Two square cable ducts run side by side up a crane mast. Near their lower ends they are held against a flat plate; this part holds them from outside.

- Each duct is 50 x 50, with corners of radius 4. They stand 7 apart, 107 over both.
- Two M6 screws, 25 apart about the pair's middle, pass through this part, the ducts and the plate into threads behind. Each duct takes one of them, through 7 mm holes.
- The ducts weigh about 3.5 kg each and are shaken when the mast hits its end buffers. They must not spread sideways.
- A moving cable chain passes 73 outside the ducts.
- Wanted: 25 a year.

The screws keep the ducts from spreading: each passes through its duct with 0.5 play to every side. A flat bar would therefore do. I still fold a shallow U from 5 mm S235, whose legs catch the ducts if a screw tears out of its hole. It is 110 wide inside, 1.5 more than the ducts on each side, which leaves room for paint. The screws' play in ducts and strap adds up to 1, so the legs don't touch before that.

The legs reach 45 along the 50 deep ducts. They end 5 short of the plate behind, so the screws press the strap's base on the ducts and not its legs on the plate. The inside bend radius of 5 clears the ducts' rounded corners.

The strap is 30 high, with two 7 mm holes, 25 apart, with play for M6. With its screw heads it stands about 13 out, far from the moving chain. It is laser-cut, folded, tumbled and painted.

CAD program (build123d, mm):

```python
"""Duct strap, lying on its base: the outer face is at z = 0, the legs point up toward the plate, and the strap's height runs along y."""

from build123d import *

Z = Vector(0, 0, 1)
BASE = (Align.CENTER, Align.CENTER, Align.MIN)
CUT = Mode.SUBTRACT
HANDS = (-1, 1)  # to either side of the pair's middle
WIDE = {4: 4.8, 5: 5.8, 6: 7, 8: 10, 10: 12, 12: 15, 16: 18.5}  # for holes in and against weldments
DUCT_X = (479, 536)
DUCT_W = 50
DUCTS_W = DUCT_X[1] - DUCT_X[0] + DUCT_W
CLAMP_H = 30
CLAMP_SCREW = 12.5
STRAP_T = 5


def outline(points, mode=Mode.ADD):
    """A polygon; a third number rounds that corner."""
    face = Face(Wire.make_polygon([point[:2] for point in points]))
    for point in points:
        if len(point) > 2:
            face = face.fillet_2d(point[2], [face.vertices().sort_by_distance((*point[:2], 0))[0]])
    add(face, mode=mode)


def fold(points, t, r):
    """The section of a folded sheet that lies to the left of the points, with inside radius r."""
    path = [Vector(point) for point in points]
    ways = [(b - a).normalized() for a, b in zip(path, path[1:])]
    right, left = [], []
    for point, a, b in zip(path, [ways[0], *ways], [*ways, ways[-1]]):
        other = point + Z.cross(a + b) * (t / (1 + a.dot(b)))
        turn = a.cross(b).Z
        radii = [(), ()] if abs(turn) < 1e-9 else [(r + t,), (r,)] if turn > 0 else [(r,), (r + t,)]
        right.append((point.X, point.Y, *radii[0]))
        left.append((other.X, other.Y, *radii[1]))
    outline(right + left[::-1])


def facing(point, way):
    return Location(Plane(origin=point, z_dir=way))


def boss(d, points, way, length, mode=Mode.ADD):
    with Locations(*[facing(point, way) for point in points]):
        Cylinder(d / 2, length, align=BASE, mode=mode)


def drill(d, points, way, depth):
    boss(d, points, way, depth, CUT)


half = DUCTS_W / 2 + STRAP_T + 1.5
with BuildPart() as p:
    with BuildSketch(Plane.XZ):
        fold([(-half, DUCT_W), (-half, 0), (half, 0), (half, DUCT_W)], STRAP_T, STRAP_T)
    extrude(amount=CLAMP_H / 2, both=True)
    drill(WIDE[6], [(hand * CLAMP_SCREW, 0, 0) for hand in HANDS], Z, STRAP_T)

result = p.part
```
